An ice resurfacer's blade sits on a stainless beam, an 80 x 80 x 6 mm square tube with a flat plate lying across its top face, and this part closes each end of the tube and takes the pivot on the tube's axis. The pivot is a shoulder screw with a 16 mm shoulder and an 18 mm long M12 thread; a fixed slide faces the tube's end at 21.5 mm, and the beam must turn by 11° without touching it. If the blade catches at one end, up to 12 kN acts across the pivot 5.5 mm outside this part, in ice water and snow; 80 are needed a year.

The part needs enough depth for the thread and must still clear the slide. A 20 mm plate takes all 18 mm of it and leaves 1.5 mm of the 21.5. It is cut from stainless 304, like the beam, then tapped M12 on the tube's axis, 40 mm below the plate's top edge and 43 mm above its lower one.

A full-length thread matters because the screw must be pulled hard onto its shoulder. The 12 kN acts 5.5 mm out and tilts it with 66 N m; as long as the shoulder stays clamped to the plate, the thin thread does not bend alone.

The plate is 86 mm wide and 83 high. On three sides it stands 3 mm beyond the tube, a ledge for the weld. On the fourth it is flush with the tube's top, so that the plate above lies flat across both and can be welded to both. The outline is symmetrical from left to right, so one piece fits either end.

CAD program (CadQuery, mm):

```python
"""Beam end."""

import cadquery as cq

BEAM_TUBE = 80
t = 20
holes = [(0, 0, 12)]

result = cq.Workplane("XY").box(86, 43 + BEAM_TUBE / 2, t, centered=False).translate((-43, -43, 0))
for x, y, d in holes:
    result = result.cut(cq.Workplane("XY").center(x, y).circle(d / 2).extrude(t))
```
